- Closes the hole through which the balls of a slewing bearing are filled.
- The hole is radial, 10 mm in diameter, through a ring of 82 mm bore and 116 mm outside.
- 8 mm balls run past its outer end on a 117 mm circle, centred on the hole. The raceway's floor lies at radius 54.4, with a profile radius of 4.2.
- A 4 mm pin, parallel to the bearing's axis, crosses the hole's centreline at radius 48 and holds the plug.
- Cables pass through the ring's bore; the outer bearing ring turns 1 mm outside it.
- Weight and tilt load the balls with up to 750 N each, and they must cross the plug without a bump.
- Greased. 600 a year.

No ball should ever load the plug, since a step of a few hundredths would be felt at each pass. Its groove is therefore cut deeper than the raceway: radius 4.3, with its floor at 54.1, which is 0.3 mm below the track. The groove is straight while the track curves, yet at the plug's edge it is still about 0.1 mm clear.

The plug is turned from 42CrMo4 to 9.96 mm, so that it slides into the hole, and the groove is milled across. It reaches from radius 41.5 to 57.5. Both ends stay inside the ring, clear of the cables and of the turning outer ring.

The cross hole is 4.03 mm: the pin is tight in the ring and slides in the plug. It also fixes the groove's direction. Between hole and groove 4 mm of metal remains.

The model, in build123d:

```python
"""Loading plug. Its z runs outward from the bearing's axis; its groove lies 0.3 below the raceway, so that no ball loads it."""

from build123d import *

EDGE = 0.5  # chamfer on edges and lead-ins
DOWEL_PLAY = 0.03
RING_BORE = 118
INNER_D = 116
INNER_PCD = 96
BALL_R = (INNER_D + RING_BORE) / 4
PLUG_D = 10
PLUG_IN = 41.5
PLUG_OUT = 57.5
PLUG_GROOVE_R = 4.3
PLUG_PIN_D = 4


def corners(rows):
    """(diameter, z[, chamfer]) rows as (radius, z) points, with the chamfers cut."""
    points, out = [Vector(d / 2, z) for d, z, *_ in rows], []
    for k, (p, row) in enumerate(zip(points, rows)):
        out += [p + (q - p).normalized() * row[2] for q in (points[k - 1], points[(k + 1) % len(rows)])] if len(row) > 2 else [p]
    return [(p.X, p.Y) for p in out]


def half_section(rows):
    with BuildSketch(Plane.XZ) as sketch:
        with BuildLine():
            Polyline(*corners(rows), close=True)
        make_face()
    return sketch.sketch


LOADING_PLUG = [(0, PLUG_IN), (PLUG_D - 0.04, PLUG_IN, EDGE), (PLUG_D - 0.04, PLUG_OUT, 0.3), (0, PLUG_OUT)]

with BuildPart() as plug:
    revolve(half_section(LOADING_PLUG), Axis.Z)
    with Locations((0, 0, BALL_R - 0.1)):
        Cylinder(PLUG_GROOVE_R, 2 * PLUG_D, rotation=(0, 90, 0), mode=Mode.SUBTRACT)
    with Locations((0, 0, INNER_PCD / 2)):
        Cylinder((PLUG_PIN_D + DOWEL_PLAY) / 2, 2 * PLUG_D, rotation=(90, 0, 0), mode=Mode.SUBTRACT)

result = plug.part
```
